- Behind the roller of a vacuum robot, this piece gathers the dirt that the roller has missed, so that the suction can take it.
- Datum: rear edge of the frame's mouth, at the frame's inner face. The mouth is 152 mm long.
- The floor lies 8 mm below that face.
- The roller's axis is 18 mm ahead and 11 mm above; its radius is 19 mm, and it must not be touched.
- Behind the edge there is a flat land about 10 mm wide. A bar clamps onto it and leaves a gap of 1.0 mm.
- Four collars of 3.5 mm pass through the gap, 8 mm behind the edge, at 22 and 65.5 mm to either side of the middle.
- It drags over floor joints and rugs, forwards and backwards, in dust and damp.
- 100,000 a year are needed.

The section is the same from end to end, so it is extruded in EPDM, cut to 146 mm and pierced. That needs only a die, no mould. EPDM stands damp and bends over joints.

The section is an L. Its foot is 1.2 mm thick and fills the 1.0 mm gap with a squeeze of 0.2 mm. Four holes of 3.6 mm fit over the collars, which locate the strip.

The lip drops through the mouth and then leans forward toward the roller. It ends 7 mm below the frame's face, 1 mm above a hard floor. It therefore catches crumbs but doesn't drag all the time. Its tip narrows to 0.8 mm and stays 3.6 mm clear of the roller; the rounded bend above it clears by about 0.8 mm.

The length leaves 3 mm at each end of the mouth.

CAD program (build123d, mm):

```python
"""Scraper, drawn upside down: z points to the floor and y ahead. The datum, the rear edge of the mouth at the frame's inner face, lies at y = -50, z = 88."""

from functools import cache
from build123d import *

def both(*points):
    """Each point and its mirror image across the centre line."""
    return [(side * x, y) for x, y in points for side in (1, -1)]


RIB_DRAFT = 0.6
FRAME_Z = 90.5
FRAME_UNDER_Z = 88
MOUTH_Y = (-50, -14.6)
FRAME_SCREWS = both((22, -58), (65.5, -58))
SCRAPER_T = 1.2
SCRAPER_TIP_Z = 95
COLLAR_D = 3.5
SCRAPER_X = 73


def outline(*corners):
    """A closed outline through (x, y) or (x, y, corner radius)."""
    with BuildSketch() as sketch:
        with BuildLine():
            Polyline(*[c[:2] for c in corners], close=True)
        make_face()
        for x, y, radius in (c for c in corners if len(c) > 2 and c[2]):
            fillet(sketch.vertices().sort_by_distance((x, y, 0))[0], radius)
    return sketch.sketch


def discs(d, *centres):
    with BuildSketch() as sketch:
        with Locations(*(centres or [(0, 0)])):
            Circle(d / 2)
    return sketch.sketch


def prism(sketch, z0, z1, lean=RIB_DRAFT):
    """The sketch, true at z0, extruded to z1; its sides lean in by the draft, or out if that is negative."""
    solids = []
    for face in sketch.faces():
        with BuildPart() as feature:
            extrude(Pos(0, 0, z0) * face, amount=abs(z1 - z0), dir=(0, 0, z1 - z0))
            if lean:
                sides = [f for f in feature.faces() if abs(f.normal_at().Z) < 0.5]
                draft(sides, Plane((0, 0, z0), z_dir=(0, 0, z1 - z0)), lean)
        solids += feature.solids()
    return Part(solids)


def along_x(sketch, x0, x1, lean=0):
    """A sketch in (y, z), extruded along x."""
    return Plane.YZ * prism(sketch, x0, x1, lean)


def pins(d, z0, z1, *centres, lean=0):
    return prism(discs(d, *centres), z0, z1, lean)


def cut(*features):
    add([solid for feature in features for solid in feature.solids()], mode=Mode.SUBTRACT)


@cache
def make_scraper():
    y, z, t = MOUTH_Y[0] + 0.15, FRAME_UNDER_Z, SCRAPER_T
    section = outline((-60.6, z), (-60.6, z - t), (y + t, z - t, 1.4), (y + t + 0.2, FRAME_Z, 4), (y + 3.6, SCRAPER_TIP_Z - 0.4), (y + 2.9, SCRAPER_TIP_Z),
                      (y + 0.1, FRAME_Z + 0.3, 4), (y, z))
    with BuildPart() as scraper:
        add(along_x(section, -SCRAPER_X, SCRAPER_X))
        cut(pins(COLLAR_D + 0.1, z - 2, z + 1, *FRAME_SCREWS))
    return scraper.part


result = make_scraper()
```
